Needed: the middle bone of a prosthetic finger, light and sweat-proof. Datum is its knuckle-side joint, x to the tip, z to the back.

There it straddles a drum 11.6 mm wide and 5.5 in radius, on a 3.46 mm barrel with 10 mm caps, 14.2 mm between caps. It bends 95°, and stops against the bone before it at both ends: straight at x = 0.4, bent with its palm side. A link 2 mm thick, with an eye of 2.85 radius, pulls on a 2.5 x 6 mm pin at (5.9, -7.2). At (28.5, 0) a fork with a 4.2 mm slot turns 62° on another 3.46 mm barrel. A second link, 2 mm thick, crosses from (3.1, 2.6) to (29.1, -5.8), where the fork's lugs hold its eye of 2.25 radius; it arches over the first barrel, up to z = 6.9 in mid-bend. A return spring 9.2 mm across sits round the first barrel; its leg pushes toward the back with 3 to 6 N, about 14 mm out at y = 4.5.

A 68 kg bag hooked on this bone makes the first link pull 1,780 N; at the fingertip, 9,300 N. A rubber sleeve will cover it. 200 a year.

Two joints and two crossing links leave little metal, so I mill it from titanium grade 5, with bores reamed in place.

The fork's arms are 1.2 mm thick, which fills the 14.2 mm between the caps. On the palm side two lugs, 6.8 mm over both, hold the link's pin. Each mouth is staked over the pin's end, from 2.53 to 2.3 mm, so it cannot creep out. The pin bears on 2.5 × 3.8 mm: 187 MPa with the bag. At the fingertip it would be about 980, past the 830 where the metal yields, so 68 kg is not held there. The user's instructions must limit the fingertip to 13 kg, which pulls the link as hard as the bag does here (68 × 1,780 / 9,300).

The far end is a tongue 4 mm wide. A 7.6 mm bore hollows the body, and slots 2.2 to 2.3 mm wide let the links through. The spring's leg slides as the joint turns, so it gets a level groove, 1.7 mm wide, open to the palm and mostly closed by the sleeve. The 4 mm side holes save weight and key the rubber.

The part in CadQuery (millimetres):

```python
"""Middle segment 105."""

import math
import cadquery as cq

FIRST, MIDDLE, RING_END = 48, 28.5, 21.2
POSITIONS, STEP, TRIP = 11, 6.5, 5  # the knuckle's ratchet: eleven positions, 6.5 degrees apart, then 5 more to release it
TRAVEL = (POSITIONS - 1) * STEP + TRIP
POSE = 3 * STEP
PLAY = 0.1  # between faces that slide
CUT_PLAY = 0.2  # round the edges of laser-cut pieces
CORNER = 0.8
EDGE = 0.4  # chamfers that clear these corners
THROUGH = 20  # wider than any finger
TRACK_EYE, FIRST_EYE = (12.1, 21), (4.1, 40)
MIDDLE_EYE, TIP_EYE = (9.3, -51), (5.8, -84)
LINK_T = 2
EYE_R = 2.85
LUG_R = 2.5
TIP_EYE_R = 2.25
SLOT_W = LINK_T + 2 * PLAY
LINK_PIN_HOLE = 2.53
LUG_PIN = 6
STAKED_MOUTH, STAKE_RING, STAKE_DEPTH = 2.3, (3, 3.9), 0.1  # a ring punch closes each lug over the pin's end; lightly, as grade 5 bears little cold work
BORE = 3.5
BARREL_D = 3.46
DRUM_R, DRUM_W, EAR_R = 5.5, 11.6, 5
MIDDLE_FORK = 14.2
TONGUE_W = 4
TONGUE_R = 4
TONGUE_HEEL = 3.4
TONGUE_RELIEF = (1.2, 65)
LUG_ROOTS = (3.3 + 3.4j, -2.4 + 3.4j)
SHOULDER_R, STOP_X, LUGS_W = 5.25, 0.4, 6.8
MIDDLE_ROWS = ((0, 7.5, -5.3, 6.3, 4.2), (4, 7.3, -5.6, 6, 3.4), (10, 6.2, -5.5, 5.4, 2.7), (20, 5.7, -5, 4.9, 2.5), (29, 5.5, -4.7, 4.8, 2.5))
FORK_FACE, PALM_SLOT_LAP, PALM_SLOT_Z, LUG_SLOT_Z = 3.3, 4.7, 1.1, -3
SEAT_Y, SEAT_W, SEAT_ENDS, SEAT_SLOPE, COIL_WAY = 4.9, 1.7, (8.4, 16.6), 35, 10.1  # for the return spring's leg and coil
HOLLOW_SHORT = 2
HOLLOW_Z = 0.4
WINDOW_W, WINDOW_END = 2.3, 10.8
MIDDLE_HOLLOW = 7.6
RING_PORT_D = 4
RING_PORT_X = 14.5
WIRE = 1
COIL_D = 8.2
COIL_START, COIL_EXIT = 45, 17  # angles at which the return spring's fixed and moving legs leave its coil
SPRING_LEG = 6.5
LEG_RISE = 5


def polar(radius, angle):
    return complex(radius * math.cos(math.radians(angle)), radius * math.sin(math.radians(angle)))


def bearing(point):
    return math.degrees(math.atan2(point.imag, point.real))


def xz(point):
    return point.real, point.imag


def link_span(length, anchor, eye):
    return length + polar(*eye) - polar(*anchor)


def folded(length, anchor, eye, bend):
    """How far a link folds the next joint when this one is bent."""
    reach, link = length - polar(anchor[0], anchor[1] + bend), abs(link_span(length, anchor, eye))
    return eye[1] - bearing(reach) + math.degrees(math.acos((link ** 2 - abs(reach) ** 2 - eye[0] ** 2) / (2 * abs(reach) * eye[0])))


def bends(knuckle):
    middle = folded(FIRST, TRACK_EYE, MIDDLE_EYE, knuckle)
    return middle, folded(MIDDLE, FIRST_EYE, TIP_EYE, middle)


COIL_AT = -polar((COIL_D - WIRE - BARREL_D) / 2, COIL_START)
SPRING_BEND = bends(POSE)[0]
LEG_ROOT = COIL_AT * polar(1, SPRING_BEND) + polar(COIL_D, COIL_EXIT) + polar(COIL_D / 2, LEG_RISE - 90)
LEG_TIP = LEG_ROOT + polar(SPRING_LEG, LEG_RISE)
SEAT_Z = (LEG_TIP + polar(WIRE / 2, LEG_RISE + 90)).imag


def blend(rows, x):
    """The row at x, on curves that pass through the given rows and never overshoot them."""
    k = min(max(sum(row[0] <= x for row in rows) - 1, 0), len(rows) - 2)

    def slope(i, column):
        rates = [(rows[j + 1][column] - rows[j][column]) / (rows[j + 1][0] - rows[j][0]) for j in (max(i - 1, 0), min(i, len(rows) - 2))]
        return 2 * rates[0] * rates[1] / sum(rates) if rates[0] * rates[1] > 0 else 0

    step = rows[k + 1][0] - rows[k][0]
    t = (x - rows[k][0]) / step
    return [(1 + 2 * t) * (1 - t) ** 2 * rows[k][c] + t * t * (3 - 2 * t) * rows[k + 1][c]
            + step * t * (1 - t) * ((1 - t) * slope(k, c) - t * slope(k + 1, c)) for c in range(1, len(rows[0]))]


def spaced(start, end, count):
    return [start + (end - start) * k / count for k in range(count + 1)]


def oval(angle, fullness):
    c, s = xz(polar(1, angle))
    reach = (abs(c) ** fullness + abs(s) ** fullness) ** (-1 / fullness)
    return reach * c, reach * s


def hoop(points):
    return cq.Wire.assembleEdges([cq.Edge.makeSpline(points, periodic=True, parameters=list(range(len(points) + 1)))])


def finger_section(x, half, palm, back, fullness):
    ring = [oval(-90 + 15 * k, fullness) for k in range(24)]
    return hoop([cq.Vector(x, half * u, (back + palm) / 2 + (back - palm) / 2 * v) for u, v in ring])


def finger_skin(rows, start, end):
    return cq.Solid.makeLoft([finger_section(x, *blend(rows, x)) for x in spaced(start, end, round((end - start) / 2))])


def side_view(width, y=0):
    """A workplane for profiles of the side view, to be extruded by the width about y."""
    return cq.Workplane("XZ", origin=(0, y + width / 2, 0))


def outline(width, *points):
    """A polygon of the side view, extruded across the finger."""
    return side_view(width).polyline([xz(point) for point in points]).close().extrude(width)


def disc(width, centre, radius, y=0):
    return side_view(width, y).moveTo(*xz(centre)).circle(radius).extrude(width)


def beside(centre, radius, gap, width=10):
    """Discs on both sides of a gap."""
    y = (gap + width) / 2
    return disc(width, centre, radius, y).union(disc(width, centre, radius, -y))


def pocket(z, start, end, width, depth, y=0):
    """A milled pocket that stands on the level z, from start to end along x."""
    return (
        cq.Workplane("XY", origin=((start + end) / 2, y, z))
        .rect(end - start, width)
        .extrude(depth)
        .edges("|Z")
        .fillet(CORNER)
    )


joint, eye = MIDDLE, polar(*MIDDLE_EYE)

tongue = (
    disc(TONGUE_W, joint, TONGUE_R)
    .intersect(disc(TONGUE_W, joint + polar(*TONGUE_RELIEF), TONGUE_R))
    .edges("%CIRCLE")
    .filter(lambda edge: abs(edge.arcCenter().z) < 0.01)
    .chamfer(EDGE)
)

lugs = disc(LUGS_W, eye, LUG_R).union(
    outline(LUGS_W, eye + polar(LUG_R, -20), eye + LUG_ROOTS[0], eye + LUG_ROOTS[1], eye + polar(LUG_R, 190))
)
segment = (
    cq.Workplane(obj=finger_skin(MIDDLE_ROWS, STOP_X, joint))
    .cut(beside(0, 12, MIDDLE_FORK))
    .union(disc(MIDDLE_FORK, 0, EAR_R))
    .union(lugs)
)

# Fork for the drum, and room for the return spring's coil
fork_w = DRUM_W + 2 * PLAY
fork = disc(fork_w, 0, DRUM_R + 1.5 * PLAY).union(
    outline(fork_w, -1j, FORK_FACE - 1j, FORK_FACE - 9j, -9j)
)
coil, coil_r = COIL_AT * polar(1, bends(TRAVEL)[0]), (COIL_D + WIRE) / 2 + 1.5 * PLAY
sweep_r, sweep_end = abs(coil) + coil_r, bearing(coil)
coil_foot = (0, coil.imag - math.sqrt(coil_r ** 2 - coil.real ** 2))
coil_room = (
    side_view(COIL_WAY)
    .moveTo(*coil_foot)
    .lineTo(0, -sweep_r)
    .threePointArc(xz(polar(sweep_r, (sweep_end - 90) / 2)), xz(polar(sweep_r, sweep_end)))
    .threePointArc(xz(coil - polar(coil_r, sweep_end)), coil_foot)
    .close()
    .extrude(COIL_WAY)
)
segment = segment.cut(fork).cut(coil_room)

# Tongue for the tip, and room for the tip's lugs to swing
last = joint + polar(TIP_EYE[0], TIP_EYE[1] - bends(TRAVEL)[1])
room = TIP_EYE_R + CUT_PLAY
swing = (
    side_view(THROUGH)
    .moveTo(*xz(last - room))
    .threePointArc(xz(last + polar(room, 135)), xz(last + room * 1j))
    .lineTo(joint + 1, last.imag + room)
    .lineTo(joint + 1, -9)
    .lineTo(*xz(last - room - 6j))
    .close()
    .extrude(THROUGH)
)
segment = segment.cut(beside(joint, SHOULDER_R, TONGUE_W)).cut(swing).union(tongue)

# Hollow, and the way of the second link from the back to the palm side
hollow = (
    cq.Workplane("YZ", origin=(-HOLLOW_SHORT, 0, HOLLOW_Z))
    .circle(MIDDLE_HOLLOW / 2)
    .extrude(RING_END)
)
segment = (
    segment.cut(hollow)
    .cut(pocket(0, -3, WINDOW_END, WINDOW_W, 8))
    .cut(pocket(PALM_SLOT_Z, RING_END - HOLLOW_SHORT - PALM_SLOT_LAP, joint - TONGUE_HEEL + 0.4, SLOT_W + PLAY, -10))
    .cut(pocket(LUG_SLOT_Z, 0, eye.real + EYE_R + CORNER, SLOT_W, -8))
)

# Seat of the spring's leg: a level groove under the sleeve, behind a slope that clears the leg's crank
seat = SEAT_ENDS[0] + SEAT_Z * 1j
groove = pocket(2, 0, SEAT_ENDS[1], SEAT_W, -10, y=SEAT_Y).intersect(
    outline(THROUGH, seat - polar(8, -SEAT_SLOPE), seat, seat + 12, seat + 12 - 8j, -10j)
)
segment = segment.cut(groove)

for centre, d in ((0, BORE), (joint, BORE), (eye, LINK_PIN_HOLE), (RING_PORT_X, RING_PORT_D)):
    segment = segment.cut(disc(THROUGH, centre, d / 2))

inner, outer = STAKE_RING
at_eye = cq.Workplane("XY", origin=(eye.real, 0, eye.imag))
mouths = (
    at_eye.pushPoints([((STAKED_MOUTH + inner) / 4, side * (LUGS_W + LUG_PIN) / 4) for side in (1, -1)])
    .rect((inner - STAKED_MOUTH) / 2, (LUGS_W - LUG_PIN) / 2)
    .revolve(360, (0, 0), (0, 1))
)
punched = (
    at_eye.pushPoints([((inner + outer) / 4, side * LUGS_W / 2) for side in (1, -1)])
    .ellipse((outer - inner) / 4, STAKE_DEPTH)
    .revolve(360, (0, 0), (0, 1))
)

result = segment.union(mouths).cut(punched)
```
